Job: the straight side member between knee and calf in a leg support. Measure along its axis from the knee hinge.

- Knee end: enters a socket for 18 mm tube, floor at 27. A 3 mm pin crosses it sideways at 37.
- Hinge lug: welded to the underside at 100, located by a tab 3.8 × 6 mm and 1.1 mm high.
- Far end: enters a second 18 mm socket, mouth at 226, floor at 278.
- Inside: a 14 mm rod slides in from the far end. Its plastic guide is 15.3 mm across and must run with little play.

The worst bending is 17 N m, at the mouth of the far socket. Patients and staff touch the tube, and it is wiped daily. Each machine has two: 4,000 a year.

The sockets set 18 mm outside, and the 15.3 mm guide sets the bore. A 1.2 mm wall gives 15.6 mm, 0.3 mm of play. A 1.5 mm wall wouldn't let the guide in, and a 1 mm wall would let it rattle by 0.7 mm.

That wall is strong enough. The modulus is 250 mm³, and 17 N m gives 68 MPa. Stainless 304 needs no coating, which would wear where hands and straps rub.

The tube is sawn to 251 mm, from floor to floor, so both sockets set the length of the frame. A 3.1 mm hole goes through both walls for the pin. The underside alone gets a 7.3 mm hole at 100: the tab's diagonal is 7.1 mm, so a plain drilled hole locates it. After the lug is welded, the bore is reamed there, because any weld inside would stop the guide.

The model, in CadQuery:

```python
"""Calf tube."""

import cadquery as cq

TUBE_D = 18
TUBE_WALL = 1.2
TAB_HOLE = 7.3
LUG = cq.Vector(100, -25)
SOCKET_FLOOR = 27
SOCKET_PIN = 37
Y_TUBE_END = 278
SOCKET_PIN_D = 3


def pinned_tube(end):
    """A straight frame tube along x from the knee's axis, with the hole for its socket's pin."""
    pin_hole = (
        cq.Workplane("XY")
        .moveTo(SOCKET_PIN, 0)
        .circle((SOCKET_PIN_D + 0.1) / 2)
        .extrude(TUBE_D, both=True)
    )
    return (
        cq.Workplane("YZ")
        .workplane(offset=SOCKET_FLOOR)
        .circle(TUBE_D / 2)
        .circle(TUBE_D / 2 - TUBE_WALL)
        .extrude(end - SOCKET_FLOOR)
        .cut(pin_hole)
    )


tab_hole = cq.Workplane("XZ").moveTo(LUG.x, 0).circle(TAB_HOLE / 2).extrude(TUBE_D)

result = pinned_tube(Y_TUBE_END).cut(tab_hole)
```
